This is the rear half of the right arm of a robot-shaped camera: a hollow upper arm and forearm with a fixed elbow, 100,000 a year. Take x outward from the robot's centre plane and z upward from the shoulder's axis, with the joint to the front half in the plane of that axis. The front half has bosses with 1.35 mm holes at (x, z) 35, -7.8 and 38.5, -28.3. The halves must enclose a shoulder hub, which is a ball of 5 mm radius at x 29.6 with a tab 5.4 mm wide and 3 mm thick running to the first boss. They also enclose a fist's wrist at x 37.8: a neck 7.2 mm wide and 8.8 mm deep from z -42.8 up, under a head 9.2 mm wide from -40.9 to -39.5. A trim's 3 mm peg enters the outer side at z -35.6. The torso reaches out to x 28.5. The fist may be pulled with 10 N.

Splitting the arm in the plane of the shoulder's axis lets hub and fist be laid in and trapped, with no glue. Each half holds half of every seat.

The screws go in from this side, where they show least. Each head sits in a 3.8 mm well, 3 mm behind the joint. The upper screw also passes through the hub's tab and clamps it; the lower one closes the forearm.

At the wrist, a floor 1.8 mm thick overlaps the fist's head by about 0.95 mm on each side. Over the full 8.8 mm depth of both halves, 10 N presses there with only 0.6 MPa.

The part is injection moulded in ABS and opens straight to the rear, with 1.8 mm walls. The elbow doesn't move, so a ribbed knuckle is moulded on to suggest a joint. Left solid, the knuckle would be a lump about 5 mm thick, nearly three times the wall, so it would show sink marks and cool slowly. It is therefore cored from the joint with a slot 1.8 mm wide at x 35.4, from z -14.3 to -20.3 and 5 mm deep, which leaves 1.8 mm at the knuckle's sides and about 2.5 mm behind. The forearm's inner face is sunk by 0.6 mm, which leaves 1.2 mm of wall there, with three bands left standing as decoration. The arm keeps 0.8 mm clear of the torso, so it can swing past it until the fist meets the robot's head, 136° forward or 148° back from hanging straight down.

CAD program (CadQuery, mm):

```python
"""Right arm rear."""

import math
import cadquery as cq

DRAFT = 0.6
SIDES = (1, -1)
SMALL_SCREW = dict(clear=2.0, well=3.8, tube=5.8)
HUB_R, HUB_X = 5, 29.6
TAB_ROOT, TAB_W, TAB_T = (32.8, -3.4), 5.4, 3
ARM_WALL = 1.8
UPPER_ARM = [(-3.3, 33.3, 34.5, -0.4, 0.9, 2, 0), (-2.2, 31.7, 36.1, -1.9, 3.7, 2.1, 0), (1, 30.2, 38.4, -4.2, 6.2, 2.3, 0), (6, 29.3, 40.7, -7.2, 7.2, 2.5, 0),
             (10.5, 29.3, 42, -8.4, 7.3, 2.6, 0), (13, 29.5, 42.4, -8, 7.2, 2.6, 0), (15, 30.1, 42.3, -5.4, 7, 2.6, 0), (16.8, 31.3, 41.4, -3.2, 6.3, 2.6, 0), (18.2, 33, 40, -2, 4.4, 2.6, 0)]
FOREARM = [(17.3, 32, 41.8, -5.5, 5.5, 2.6, 0), (19.5, 30.2, 44, -7.9, 7.9, 2.7, 0), (23, 29.4, 45.8, -9, 9, 2.8, 0), (30, 29.5, 47.2, -9.2, 9.2, 2.8, 0),
           (36, 30.1, 47.1, -8.8, 8.8, 2.8, 0), (41, 30.7, 45.8, -8.2, 8.2, 2.8, 0), (42.8, 31.2, 44.6, -7.6, 7.6, 2.8, 0)]
ARM_SCREWS = [(35, -7.8), (38.5, -28.3)]
KNUCKLE_AT, KNUCKLE_W, KNUCKLE_D = (35.4, -3.2, -16.2), 5.4, 8.6
KNUCKLE_CORE = (1.8, 6, 5)  # width, height and depth of the slot that cores the knuckle
ELBOW_BOSS_Z, ELBOW_BOSS_X = -10.3, 42.9
ELBOW_WAY_X, ELBOW_WAY = 36.4, 1
FIELD_X, FIELD_Z, FIELD_DEPTH = 40, -25.5, 0.6
BANDS, BAND_W, BAND_X = (-28.8, -32.4, -36), 2.2, 36.3
WRIST_Z, WRIST_X = -42.8, 37.8
WRIST_NECK = (7.2, 8.8)
CROSS_Z = -35.6
CROSS_PEG = 3


def ease(t):
    t = min(max(t, 0), 1)
    return t * t * (3 - 2 * t)


def evenly(rows, count):
    """Rows at even steps, on curves that pass through the given ones and never overshoot them."""
    run = [0]
    for a, b in zip(rows, rows[1:]):
        run.append(run[-1] + math.hypot(b[0] - a[0], max(abs(v - u) for u, v in zip(a[1:5], b[1:5]))))
    rates = [[(v - u) / (t - s) for u, v in zip(a, b)] for a, b, s, t in zip(rows, rows[1:], run, run[1:])]
    slopes = [rates[0], *([2 * p * q / (p + q) if p * q > 0 else 0 for p, q in zip(a, b)] for a, b in zip(rates, rates[1:])), rates[-1]]
    out = []
    for i in range(count):
        s = run[-1] * i / (count - 1)
        k = min(sum(r <= s for r in run), len(rates)) - 1
        h = run[k + 1] - run[k]
        t = (s - run[k]) / h
        out.append([a + (b - a) * ease(t) + h * t * (1 - t) * ((1 - t) * p - t * q) for a, b, p, q in zip(rows[k], rows[k + 1], slopes[k], slopes[k + 1])])
    return out


def inset(rows, depth):
    """The rows of the surface that lies depth inside the given one."""
    fine, out = evenly(rows, 240), []
    for row in fine:
        if fine[0][0] + depth <= row[0] <= fine[-1][0] - depth:
            near = [(q, math.sqrt(depth**2 - (q[0] - row[0]) ** 2)) for q in fine if abs(q[0] - row[0]) < depth]
            edges = [way * max(way * q[i] + d for q, d in near) for i, way in ((1, 1), (2, -1), (3, 1), (4, -1))]
            out.append([row[0], *edges, *row[5:]])
    return out


def section(row, count):
    """The closed outline of one row: a superellipse, rounded a little more for draft."""
    height, x0, x1, y0, y1, n, slope = row
    points = []
    for k in range(count):
        turn = math.tau * (k / count - 0.25)
        c, s = math.cos(turn), math.sin(turn)
        r = 0.9 * (abs(c) ** n + abs(s) ** n) ** (-1 / n) + 0.1
        y = (y1 if s > 0 else -y0) * r * s
        points.append(cq.Vector((x0 + x1) / 2 + (x1 - x0) / 2 * r * c, y, -(height + slope * y)))
    return cq.Wire.assembleEdges([cq.Edge.makeSpline(points, periodic=True, parameters=list(range(count + 1)))])


def hull(rows, depth=0, steps=12, count=32):
    """A smooth solid that hangs through rows. It is widest at y = 0."""
    rows = evenly(inset(rows, depth) if depth else rows, steps)
    return cq.Workplane(obj=cq.Solid.makeLoft([section(row, count) for row in rows]))


LEAN = math.tan(math.radians(DRAFT))


def screw_places(y):
    """The places of the screws in the plane y, facing the rear."""
    return cq.Workplane("XZ", origin=(0, y, 0)).pushPoints(ARM_SCREWS)


def posts(y, d, length):
    """Round bosses or wells at the screws that widen from their tips by the draft."""
    cone = cq.Solid.makeCone(d / 2, d / 2 + LEAN * length, length)
    return screw_places(y).eachpoint(lambda loc: cone.moved(loc), True)


def rib(tip, way, width, height, length):
    """A rib that runs toward way * y and widens from its tip by the draft."""
    grow = LEAN * length
    return cq.Workplane(cq.Plane(tip, (1, 0, 0), (0, 0, way))).wedge(
        width, length, height, -grow, -grow, width + grow, height + grow, centered=(True, False, True)
    )


def between(low, high):
    """All between two heights; it narrows for draft on both sides of y = 0."""
    rise = 50 * LEAN
    points = [(0, low), (50, low + rise), (50, high - rise), (0, high), (-50, high - rise), (-50, low + rise)]
    return cq.Workplane("YZ").polyline(points).close().extrude(60, both=True)


def arm_skin():
    # the sunk inner face of the forearm, with three bands left standing
    field = (
        cq.Workplane("XZ", origin=(FIELD_X - 8, 0, FIELD_Z - 12))
        .box(16, 24, 24)
        .edges("|Y")
        .fillet(3)
        .cut(cq.Workplane("XZ").pushPoints([(BAND_X - 7, z) for z in BANDS]).slot2D(14, BAND_W).extrude(12, both=True))
        .cut(hull([*FOREARM[:-1], (44, *FOREARM[-1][1:])], FIELD_DEPTH))
    )

    # the ribbed knuckle; the elbow is moulded fast
    w, r = KNUCKLE_W / 2, KNUCKLE_D / 2
    outline = [(-w, 0), (-w, -r)]
    for x in (-KNUCKLE_W / 6, KNUCKLE_W / 6):
        outline += [(x - 0.35, -r), (x, 0.35 - r), (x + 0.35, -r)]
    outline += [(w, -r), (w, 0)]
    knuckle = cq.Workplane("XY", origin=KNUCKLE_AT).polyline(outline).close().revolve(360, (0, 0, 0), (1, 0, 0))

    elbow_boss = (
        cq.Workplane("XZ", origin=(ELBOW_BOSS_X, 0, ELBOW_BOSS_Z))
        .polyline([(0.1, 0), (0, 1.7), (-0.4, 2), (-0.5, 3), (-2.6, 4.2), (-2.6, 0)])
        .close()
        .revolve(360, (0, 0, 0), (1, 0, 0))
    )
    return (
        hull(FOREARM)
        .cut(field)
        .intersect(between(WRIST_Z + 0.01, 0))
        .union(hull(UPPER_ARM, steps=16))
        .union(knuckle)
        .union(elbow_boss)
    )


def arm_seats():
    """The seats of hub, fist and cross, which lie half in each half"""
    x, z = ARM_SCREWS[0]
    dx, dz = x - TAB_ROOT[0], z - TAB_ROOT[1]
    width = TAB_W + 0.2
    # the ball's poles lie on y
    seats = cq.Workplane(cq.Plane((HUB_X, 0, 0), (1, 0, 1), (0, -1, 0))).sphere(HUB_R + 0.1)
    seats = seats.union(
        cq.Workplane("XZ")
        .moveTo(TAB_ROOT[0] + dx / 2, TAB_ROOT[1] + dz / 2)
        .slot2D(math.hypot(dx, dz) + width, width, math.degrees(math.atan2(dz, dx)))
        .extrude(TAB_T / 2, both=True)
    )
    seats = seats.union(cq.Workplane("XZ").moveTo(x, z).circle(SMALL_SCREW["tube"] / 2 + 0.1).extrude(TAB_T / 2, both=True))
    for way in SIDES:
        reach = WRIST_NECK[1] / 2 + 0.05
        seats = seats.union(rib((WRIST_X, way * reach, WRIST_Z + 0.5), -way, WRIST_NECK[0] + 0.1, 4, reach))
    cross = cq.Workplane("YZ", origin=(FOREARM[4][2] - 3, 0, CROSS_Z)).circle(CROSS_PEG / 2 + 0.05).extrude(4)
    return seats.union(cross)


def arm_room():
    return (
        hull(FOREARM, ARM_WALL)
        .intersect(between(WRIST_Z + ARM_WALL + 0.05, -FOREARM[0][0] - ARM_WALL - 0.15))
        .union(hull(UPPER_ARM[1:], ARM_WALL, steps=16))
        .union(rib((ELBOW_WAY_X, -ELBOW_WAY, -FOREARM[0][0]), 1, 4.2, 6, ELBOW_WAY + 0.5))
        .cut(posts(0.5, SMALL_SCREW["tube"], 10))
    )


ARM_SEAT = 3  # how far the screws' heads lie behind the parting


def make_right_arm_rear():
    width, height, depth = KNUCKLE_CORE
    return (
        arm_skin()
        .intersect(cq.Workplane("XZ").rect(200, 200).extrude(50))
        .cut(arm_room())
        .cut(arm_seats())
        .cut(posts(-ARM_SEAT, SMALL_SCREW["well"], 9))
        # cored from the joint, the knuckle doesn't sink
        .cut(rib((KNUCKLE_AT[0], -depth, -FOREARM[0][0]), 1, width, height, depth + 0.5))
        .cut(screw_places(0).circle(SMALL_SCREW["clear"] / 2).extrude(ARM_SEAT))
    )


result = make_right_arm_rear()
```
